We need 100,000 undersides a year for a mini quadcopter. Datum: floor under the rotors' middle, y ahead, z up, mm.
- The upper frame meets it at z 17.5 round the 34.4 x 87 body (middle y 7.5), and at z 14.3 at the motors, (±53, ±53). Frame bosses, 3.1 diameter, end at z 15.5 at (±11.5, 44.5) and (±11.5, -29.5); lugs end at z 11.9, 7.2 outboard of each motor, 41° from x. Bosses and lugs take 1.4 x 4 screws from below, heads 2.7 diameter.
- Motor cans, 8.5 diameter, end at z 5.7. Each needs backing against 50 N. Two leads leave below and climb on the inner side.
- Board underside: z 17.75. Below it: camera lens, 4.6 diameter, at (0, 21); infrared receiver dome, 4 diameter, at (0, 7.5), to be shaded from emitters inside; a 0.9 W module, 16 x 21, at (0, -20). On top of the board, a power switch at (0, 35.7) is pressed down and needs a prop beneath. Four infrared emitters, 3 diameter, look out at z 17.5, one through the middle of each body side.
- Under the motors: feet 2.9 high, stems 2.6.
- Rotor guards push on from below. Their collars, z 5.7 to 14.15, bore 10.8 widening to 11.0, wedge round the motor housings; a barb at z 12.05, 8.9 outboard of each motor, hooks over the part that the lug's screw clamps.
- A fall brings 1 J.

One ABS injection moulding closes body, arms and motor housings together. Every hollow opens straight up or down, so two mould plates make it.

Cups with walls of about 1 mm surround the motors. A ledge at z 5.5 lies 0.2 mm under each can and backs it when it is pushed down. Below the ledge is room for the leads, which rise through a duct on the cup's inner side. Each cup's floor has a 2.6 mm hole for the foot.

Eight screws hold the shell. In the body their heads sink into wells whose upper ends centre the frame's bosses; at the motors each clamps a 1.2 mm tab.

The belly is 1 mm thick. A walled well, 6.6 x 10.6 mm inside, rises to 0.1 mm under the board and keeps stray infrared off the receiver. The camera lens and the receiver dome get windows with at least 0.3 mm of play all round. The shell's rim has the lower half of a 3.4 mm port for each emitter, with 0.2 mm of play. Five slots of 1.2 x 16 mm let the module's heat out.

The model, in CadQuery:

```python
"""Lower shell."""

import math
import cadquery as cq

ROTOR = 53                      # axis from the middle, along x and y: a 150 mm wheelbase
POD_TURN = 41                   # lug, duct and guard, from the x axis
CORNERS = [(-1, 1), (1, 1), (1, -1), (-1, -1)]      # front left, front right, rear right, rear left
BODY_W, BODY_L, BODY_R, BODY_Y = 34.4, 87, 9, 7.5
BELLY = 13.2
SEAM = 17.5
BELLY_R = 2.5
FRAME_WALL = 1.25
DRAFT = 1
FLOOR = BELLY + 1
SIDE = BODY_W / 2
ARM_START, ARM_ROOT, ARM_NECK, ARM_END = 15, 18, 48, 54.5
ARMS = [((13.3, 42.3, -1.4, 1.1), (27.2, 49.1, 3, 0.9)), ((-14.6, -49.3, -3.2, 0.9), (1, -40.5, 1.2, 1.1))]
ARM_BOTTOM = (13.6, 11.1)       # at root and neck
ARM_EDGE_R, ARM_LEAN, ARM_WALL = 1.7, 5, 1.2
POD_SEAM, SEAM_END = 14.3, 45.5
MOTOR_Z = 5.7
CUP_Z, CUP_R, CUP_WALL, CUP_DRAFT = 2.9, 5.5, 1, 0.8
LEDGE, WIRE_ROOM_R = MOTOR_Z - 0.2, 3.4
DUCT_U, DUCT_W = 6.8, 5.8
LUG_U = 7.2
LUG_Z = 11.9
TAB_R = 2.15
TAB_T = 1.2
FOOT_HOLE = 2.6
FOOT_BARB = 3.2
FOOT_MOUTH = FOOT_BARB + 0.2        # the hole's lead-in, which the foot covers
COLLAR_Z = 5.7
CLEAR = 1.7
HEAD_ROOM = 3
BOSS_R = 1.55
SHELL_SCREWS = [(sx * 11.5, BODY_Y + sy * 37) for sx, sy in CORNERS]
SHELL_SEAT, SHELL_BOSS_Z, SOCKET_R, SOCKET_H = 14.5, 15.5, 2.55, 0.7
BOARD_Z = SEAM + 0.25
VENTS, VENT_Y, VENT_PITCH, VENT_SIZE = 5, -12.5, 2.6, (1.2, 16)
FLOW_Y = 21
FLOW_LENS = 4.6
WINDOW_PLAY = 0.3
SHELL_GATE = (13.6, 2.6)
SPRUE_R = 1.45
REST_TOP = BOARD_Z - 0.1
FENCE_Y, FENCE_SIZE = 9, (6.6, 10.6)        # the well round the receiver
RECEIVER_DOME = 4
PORT_D = 3.4
PORT_BOSS = 6.2
PORT_PROUD = 0.4
PORTS = [(0, SIDE), (90, BODY_L / 2), (180, SIDE), (270, BODY_L / 2)]
KEY_Y = 35.7


def tan(degrees):
    return math.tan(math.radians(degrees))


def polar(radius, degrees):
    return radius * math.cos(math.radians(degrees)), radius * math.sin(math.radians(degrees))


def posts(spots, z0, z1, r0, r1=None):
    """Round posts or holes from z0 to z1; with r1 they taper."""
    spread = cq.Workplane("XY", origin=(0, 0, z0)).pushPoints(spots)
    if r1 is None:
        return spread.circle(r0).extrude(z1 - z0)
    cone = cq.Solid.makeCone(r0, r1, z1 - z0)
    return spread.eachpoint(lambda loc: cone.moved(loc), True)


def tapered(x, y, z0, z1, size0, size1):
    """A box about (x, y) that has one size at z0 and another at z1."""
    return (
        cq.Workplane("XY", origin=(x, y, z0))
        .rect(*size0)
        .workplane(offset=z1 - z0)
        .rect(*size1)
        .loft(ruled=True)
    )


def pod_place(sx, sy):
    u, v = polar(1, POD_TURN)
    return cq.Location((sx * ROTOR, sy * ROTOR, 0), (0, 0, math.degrees(math.atan2(sy * v, sx * u))))


def port_place(angle, reach):
    """On the skin at an infrared port, z pointing out and x level."""
    x, y = polar(1, angle)
    return cq.Plane(origin=(x * reach, BODY_Y + y * reach, SEAM), xDir=(-y, x, 0), normal=(x, y, 0))


PODS = [pod_place(*corner) for corner in CORNERS]


def on_pods(part):
    """The part at each of the four pods."""
    return cq.Workplane("XY").newObject([part.val().moved(place) for place in PODS])


def seam_height(x):
    return SEAM + (POD_SEAM - SEAM) * min(max((abs(x) - ARM_ROOT) / (SEAM_END - ARM_ROOT), 0), 1)


def beyond_seam(z):
    """All that lies between the shells' seam and the height z."""
    seam = [(x, seam_height(x)) for x in (-100, -SEAM_END, -ARM_ROOT, ARM_ROOT, SEAM_END, 100)]
    return cq.Workplane("XZ").polyline([(-100, z), *seam, (100, z)]).close().extrude(100, both=True)


def body_plan(inset, z):
    return (
        cq.Sketch()
        .rect(BODY_W - 2 * inset, BODY_L - 2 * inset)
        .vertices()
        .fillet(BODY_R - inset)
        .moved(cq.Location((0, BODY_Y, z)))
    )


def belly(inset=0):
    plans = [body_plan(inset + (SEAM - z) * tan(DRAFT), z) for z in (BELLY + inset, SEAM + 1)]
    return (
        cq.Workplane("XY")
        .placeSketch(*plans)
        .loft(ruled=True)
        .faces("<Z")
        .edges()
        .fillet(BELLY_R - inset)
    )


def along_arm(pair, x):
    return pair[0] + (pair[1] - pair[0]) * (x - ARM_ROOT) / (ARM_NECK - ARM_ROOT)


def arm_section(edges, x, inset):
    """Across x: the lower half of an arm. It runs on past the seam."""
    ys = []
    for edge, way in zip(edges, (1, -1)):
        slope = (edge[1] - edge[0]) / (ARM_NECK - ARM_ROOT)
        blend = edge[2] * (1 - inset / 4) / (1 + math.exp(1.5 * (x - SIDE - 0.4 + inset / 2) / edge[3]))
        ys.append(along_arm(edge, x) + blend + way * inset * math.hypot(1, slope))
    seam, crest = seam_height(x), along_arm(ARM_BOTTOM, x) + inset
    past = along_arm((SEAM, seam_height(ARM_NECK)), x) + (1.5 if inset else 1)
    lean = lambda z: (seam - z) * tan(ARM_LEAN)
    points = [
        (ys[1] - lean(past), past),
        (ys[0] + lean(past), past),
        (ys[0] + lean(crest), crest),
        (ys[1] - lean(crest), crest),
    ]
    profile = cq.Face.makeFromWires(cq.Wire.makePolygon([cq.Vector(*point) for point in points], close=True))
    corners = cq.Workplane(obj=profile).vertices("<Y").vals()
    section = profile.fillet2D(ARM_EDGE_R - inset, corners).outerWire()
    return section.moved(cq.Location(cq.Plane.named("YZ", (x, 0, 0))))


def arms(inset=0):
    """The four arms' lower halves; with an inset, the wire ways in them."""
    stations = [x - inset / 2 for x in (ARM_START, 15.8, 16.5, 17.2, 17.9, 18.6, 19.4, 20.4, 21.7, 23.5, 26, 29.5, 34, 40, 47, ARM_END)]
    front, rear = [cq.Solid.makeLoft([arm_section(edges, x, inset) for x in stations]) for edges in ARMS]
    right = cq.Workplane(obj=front).union(cq.Workplane(obj=rear))
    return right.union(right.mirror("YZ"))


def port_bosses():
    bosses = []
    for angle, reach in PORTS[::2]:
        place = port_place(angle, reach - 1)
        bosses.append(cq.Solid.makeCone(PORT_BOSS / 2 + 0.3, PORT_BOSS / 2 - 0.5, 1 + PORT_PROUD, place.origin, place.zDir))
    return cq.Workplane("XY").newObject(bosses)


def port_holes():
    holes = [cq.Workplane(port_place(*port)).circle(PORT_D / 2).extrude(2, both=True).val() for port in PORTS]
    return cq.Workplane("XY").newObject(holes)


def duct_plan(z, inset):
    """The wire duct on a pod's inner side."""
    return (
        cq.Sketch()
        .rect(DUCT_U - 1 - 2 * inset, DUCT_W - 2 * inset)
        .vertices()
        .fillet(1.8 - inset)
        .moved(cq.Location((-DUCT_U / 2 - 0.5, 0, z)))
    )


def cup_radius(z):
    return CUP_R - (POD_SEAM - z) * tan(CUP_DRAFT)


def cup():
    """The lower half of a pod, solid, with the tab that its screw clamps."""
    tab = (
        cq.Workplane("XY", origin=((LUG_U + 3) / 2, 0, LUG_Z - TAB_T))
        .slot2D(LUG_U - 3 + 2 * TAB_R, 2 * TAB_R)
        .extrude(TAB_T)
    )
    return (
        cq.Workplane("XZ")
        .polyline([
            (0, CUP_Z), (cup_radius(CUP_Z) - 0.2, CUP_Z), (cup_radius(COLLAR_Z) - 0.15, COLLAR_Z - 0.3), (cup_radius(COLLAR_Z), COLLAR_Z),
            (CUP_R, POD_SEAM), (0, POD_SEAM),
        ])
        .close()
        .revolve(360, (0, 0, 0), (0, 1, 0))
        .faces("<Z")
        .edges()
        .fillet(0.6)
        .union(tab)
    )


def duct(inset=0):
    extra = 1 if inset else 0
    bottom, top = CUP_Z + extra, POD_SEAM + extra
    plans = [duct_plan(z, inset + (top - z) * tan(CUP_DRAFT)) for z in (bottom, top)]
    body = cq.Workplane("XY").placeSketch(*plans).loft(ruled=True)
    return body if inset else body.faces("<Z").edges().fillet(0.5)


def cup_holes():
    return (
        posts([(0, 0)], LEDGE, POD_SEAM + 1, cup_radius(LEDGE) - CUP_WALL, cup_radius(POD_SEAM + 1) - CUP_WALL)
        .union(posts([(0, 0)], POD_SEAM - 0.5, POD_SEAM, CUP_R - CUP_WALL - 0.02, CUP_R - CUP_WALL + 0.3))      # lead-in
        .union(posts([(0, 0)], CUP_Z + 1, LEDGE, WIRE_ROOM_R, WIRE_ROOM_R + 0.05))
        .union(duct(CUP_WALL))
        .union(posts([(0, 0)], CUP_Z - 1, CUP_Z + 1, FOOT_HOLE / 2))
        .union(posts([(0, 0)], CUP_Z, CUP_Z + 0.5, FOOT_MOUTH / 2, FOOT_HOLE / 2))      # lead-in
        .union(posts([(LUG_U, 0)], LUG_Z - TAB_T - 1, LUG_Z + 1, CLEAR / 2))
    )


def make_lower_shell():
    shell = (
        belly()
        .union(arms())
        .union(port_bosses())
        .union(on_pods(duct()))
        .cut(beyond_seam(40))
        .cut(belly(FLOOR - BELLY))
        .union(on_pods(cup()))
        .cut(arms(ARM_WALL))
        .cut(on_pods(cup_holes()))
        .cut(port_holes())
    )
    # Screw wells, with sockets that centre the frame's bosses
    shell = (
        shell
        .union(posts(SHELL_SCREWS, FLOOR - 0.3, SHELL_BOSS_Z + SOCKET_H, SOCKET_R + 0.05, SOCKET_R))
        .cut(posts(SHELL_SCREWS, SHELL_BOSS_Z, SHELL_BOSS_Z + SOCKET_H, BOSS_R + 0.12, BOSS_R + 0.22))
        .cut(posts(SHELL_SCREWS, BELLY - 1, SHELL_SEAT, HEAD_ROOM / 2 + 0.05, HEAD_ROOM / 2))
        .cut(posts(SHELL_SCREWS, SHELL_SEAT, SHELL_BOSS_Z, CLEAR / 2))
    )
    # A well that ends just under the board and shades the receiver from the emitters, a post under the power switch, and the sprue's stub
    grown = lambda more: [size + 2 * more for size in FENCE_SIZE]
    shell = (
        shell
        .union(tapered(0, FENCE_Y, FLOOR, REST_TOP, grown(FRAME_WALL + 0.05), grown(FRAME_WALL)))
        .cut(tapered(0, FENCE_Y, FLOOR, REST_TOP, grown(0), grown(0.05)))
        .union(posts([(0, KEY_Y)], FLOOR, REST_TOP, 1, 0.9))
        .union(posts([SHELL_GATE], FLOOR, REST_TOP, SPRUE_R + 0.07, SPRUE_R))
    )
    # Windows and vents
    vents = (
        cq.Workplane("XY", origin=(0, VENT_Y, BELLY))
        .rarray(VENT_PITCH, 1, VENTS, 1)
        .slot2D(VENT_SIZE[1], VENT_SIZE[0], 90)
        .extrude(FLOOR - BELLY)
    )
    return (
        shell
        .cut(posts([(0, BODY_Y)], BELLY, FLOOR, RECEIVER_DOME / 2 + WINDOW_PLAY))
        .cut(posts([(0, FLOW_Y)], BELLY, FLOOR, FLOW_LENS / 2 + WINDOW_PLAY + 0.4, FLOW_LENS / 2 + WINDOW_PLAY))
        .cut(vents)
    )


result = make_lower_shell()
```
